Thirty times a year we need the cover and frame of a crawler's brush head, used in sun and dust. Take the brush's axis at the hinge's centre plane as datum (x right, y forward, z up, mm): the brush is 57 across and runs from x = -29.5 to 106.5, between end plates 74.6 wide, with their tops at z = 33 and their outer faces at x = -64 and 116. Countersunk M3 screws hold them through the roof at x = -53 and 105, y = ±27, and tapping screws of 2.2 through front and back at the same x, z = 24.5. A fork bolts on top at z = 36 with M3 screws at (±8.5, -23.5) and swings about y = -72.5, z = 46, down to 8 degrees below level, with the glass 28.5 below the datum at level. The back rests on a screw head at x = 13.5, z = 11.5; a hand presses on the front with 50 N; a sensor bar bolts to the front at x = ±45, z = 1, and its plugs, 7.7 x 4.6, leave through the back. Its six cores, side by side 6 wide, come in at the front's lower edge at x = 0 in a duct 9 wide, and are tied to the roof at y = -32.5. A strip brush that reaches down to the glass bolts inside the back with M3 screws at x = 3.5 and 73.5, z = -12.7.

A hand on the front edge is the hard case: 50 N at 112.5 mm from the hinge, against the rest screw's lever of 34.5 mm, puts about 163 N on one spot of the back. A 2.5 mm wall alone would flex there, so a rib 5 mm deep and 10.5 wide stands behind the screw. From it a 3 mm arch runs up into the roof, 2 mm clear of the bristles.

Otherwise it is an open box, 180 x 80 mm, with a 3 mm roof 4.5 mm above the bristles. The rear skirt reaches 16.5 mm below the axis, the front one 9. That leaves 12 mm between the rear skirt and the glass, so it is the strip brush bolted inside it that holds back the dust. The front drops further when the head tilts, and at 8 degrees both still clear the glass by 4 mm or more.

A window of 11 x 6 in the back passes the sensors' plugs. ASA stands the sun. Printed on its roof, the box grows with its open side up, and 30 a year wouldn't repay a mould.

The model, in FreeCAD:

```python
"""Hood. Origin on the brush's axis, midway between the ends, 26 mm to the right of the brief's datum; open below.
PIVOT_Y, PIVOT_Z, BRUSH_Y, BRUSH_Z, DEPTH_RIB_Z and ROOF_TIE_Y count from a point on the glass, 144.5 mm behind the brush's axis."""

import math

import FreeCAD as App
import Part
from FreeCAD import Vector

SIDES = (-1, 1)
M3_CLEAR = 3.4
TAPPING_CLEAR = 2.5
SINK_D = 6.8  # countersink for ISO 10642 M3
PRINT_PLAY = 0.2
PIVOT_Y, PIVOT_Z = 72, 74.5
POST_W = 36
CHEEK_R = 10
FORK_GAP = POST_W + 1
FORK_SCREW_X, FORK_SCREW_Y = 8.5, 49
BRUSH_Y, BRUSH_D = 144.5, 57
BRUSH_Z = BRUSH_D / 2
HOOD_X, HOOD_L, HOOD_W, HOOD_WALL, HOOD_ROOF = 26, 180, 80, 2.5, 3
REAR_SKIRT, FRONT_SKIRT = 16.5, 9  # both clear the glass at the lower stop
HOOD_TOP = PIVOT_Z - CHEEK_R - BRUSH_Z
HOOD_LEFT, HOOD_RIGHT = HOOD_X - HOOD_L / 2, HOOD_X + HOOD_L / 2
ROOF_SCREW_IN, ROOF_SCREW_Y, WALL_SCREW_Z = 11, 27, 24.5
END_ROOM_D = 61
END_BOSS_L = 9
BELL_L = 34
DEPTH_X = 13.5
DEPTH_RIB, DEPTH_RIB_Z = 5, 33  # inside the hood, behind the screw's head
ARCH_X, ARCH_T, ARCH_RUN_OUT = FORK_GAP / 2, 3, 10  # the arch from that rib to the roof, under the fork's right cheek; it runs out ahead of the brush's axis
LIP_SCREW_X = 35
LIP_SCREW_Z = 3.8
SPINDLE_X = HOOD_LEFT + BELL_L
BRUSH_BEARING_X = HOOD_RIGHT - END_BOSS_L
SPINDLE_L = BRUSH_BEARING_X - SPINDLE_X
BRUSH_X = SPINDLE_X + SPINDLE_L / 2
TIE_W = 2.5
TIE_T = 1
BAR_SCREW_X = 45
BAR_SCREW_Z = 10
CORE_WIRE_D = 1
RIBBON_W = 6 * CORE_WIRE_D  # the front sensors' six cores
WINDOW_W = 11
WINDOW_H = 6
DUCT_W = 7
DUCT_WALL = 1
DUCT_NOTCH = 10
TIE_ROOM = (TIE_T + 0.6, TIE_W + 1)
HINGE_TIE = (RIBBON_W, 1.8, CORE_WIRE_D)  # width of the leads, thickness of the bar that they are tied to, their height
ROOF_TIE_Y = 112
ON_ROOF = Vector(0, ROOF_TIE_Y, BRUSH_Z + HOOD_TOP - HOOD_ROOF)


def tie_way(width, bar, _):
    """To be cut away: the channel in which a tie goes round its bar."""
    length = width + 2 * TIE_ROOM[0]
    way = Part.makeBox(length, TIE_ROOM[1], bar + TIE_ROOM[0], Vector(-length / 2, -TIE_ROOM[1] / 2, 0))
    return way.cut(Part.makeBox(width, TIE_ROOM[1], bar, Vector(-width / 2, -TIE_ROOM[1] / 2, 0)))


def prism(points, x, length):
    """A profile of (y, z) points, extruded along X from x."""
    corners = [Vector(x, y, z) for y, z in points]
    return Part.Face(Part.makePolygon(corners + corners[:1])).extrude(Vector(length, 0, 0))


ends, ceiling, way = [s * (HOOD_L / 2 - ROOF_SCREW_IN) for s in SIDES], HOOD_TOP - HOOD_ROOF, tie_way(*HINGE_TIE)
side, inside, bevel = HOOD_W / 2, HOOD_W / 2 - HOOD_WALL, 0.8
hood = prism([
    (-side, -REAR_SKIRT), (-side, HOOD_TOP - bevel), (-side + bevel, HOOD_TOP),
    (side - bevel, HOOD_TOP), (side, HOOD_TOP - bevel), (side, -FRONT_SKIRT),
    (inside, -FRONT_SKIRT), (inside, ceiling), (-inside, ceiling), (-inside, -REAR_SKIRT),
], -HOOD_L / 2, HOOD_L)

cuts = []
for x in ends:
    for s in SIDES:
        cuts.append(Part.makeCylinder(M3_CLEAR / 2, HOOD_ROOF, Vector(x, s * ROOF_SCREW_Y, ceiling)))
        cuts.append(Part.makeCone(0, SINK_D / 2, SINK_D / 2, Vector(x, s * ROOF_SCREW_Y, HOOD_TOP - SINK_D / 2)))
    cuts.append(Part.makeCylinder(TAPPING_CLEAR / 2, HOOD_W, Vector(x, -side, WALL_SCREW_Z), Vector(0, 1, 0)))
for s in SIDES:
    cuts.append(Part.makeCylinder(M3_CLEAR / 2, HOOD_ROOF, Vector(s * FORK_SCREW_X - HOOD_X, PIVOT_Y + FORK_SCREW_Y - BRUSH_Y, ceiling)))
    # for the sensor bar
    cuts.append(Part.makeCylinder(M3_CLEAR / 2, 2 * HOOD_WALL, Vector(s * BAR_SCREW_X - HOOD_X, inside, BAR_SCREW_Z - FRONT_SKIRT), Vector(0, 1, 0)))
    # for the dust lip
    cuts.append(Part.makeCylinder(M3_CLEAR / 2, 2 * HOOD_WALL, Vector(BRUSH_X + s * LIP_SCREW_X - HOOD_X, -side - HOOD_WALL, LIP_SCREW_Z - REAR_SKIRT), Vector(0, 1, 0)))
# the sensors' plugs pass the back, and their leads are laid into a notch of the front
cuts.append(Part.makeBox(WINDOW_W, 2 * HOOD_WALL, WINDOW_H, Vector(-HOOD_X - WINDOW_W / 2, -side - HOOD_WALL, ceiling - WINDOW_H)))
notch_w = DUCT_W + 2 * (DUCT_WALL + PRINT_PLAY)
cuts.append(Part.makeBox(notch_w, 2 * HOOD_WALL, DUCT_NOTCH, Vector(-HOOD_X - notch_w / 2, inside, -FRONT_SKIRT)))
hood = hood.cut(cuts)

# rib behind the depth screw
back, foot = HOOD_WALL - HOOD_W / 2, DEPTH_RIB_Z - BRUSH_Z
rib = prism(
    [(back, foot), (back + DEPTH_RIB, foot + DEPTH_RIB), (back + DEPTH_RIB, ceiling - DEPTH_RIB), (back, ceiling)],
    DEPTH_X - DEPTH_RIB / 2 - HOOD_X,
    ARCH_X + ARCH_T - DEPTH_X + DEPTH_RIB / 2,
)

# it arches over the brush, and leaves room for a socket on the fork's nut
arch_x, room_r = ARCH_X - HOOD_X, END_ROOM_D / 2
arch_foot = foot + DEPTH_RIB
spring = Vector(arch_x, -math.sqrt(room_r**2 - arch_foot**2), arch_foot)
middle = Vector(arch_x, -room_r * math.sqrt(0.5), room_r * math.sqrt(0.5))
crown = Vector(arch_x, 0, room_r)
outline = Part.makePolygon([
    crown,
    Vector(arch_x, ARCH_RUN_OUT, ceiling),
    Vector(arch_x, back, ceiling),
    Vector(arch_x, back, arch_foot),
    spring,
])
arch = Part.Face(Part.Wire([Part.Arc(spring, middle, crown).toShape()] + outline.Edges)).extrude(Vector(ARCH_T, 0, 0))
hood = hood.fuse([rib, arch]).removeSplitter()

way.translate(Vector(-HOOD_X, -BRUSH_Y, -BRUSH_Z) + ON_ROOF)
result = hood.cut(way).removeSplitter()
Part.show(result)
```
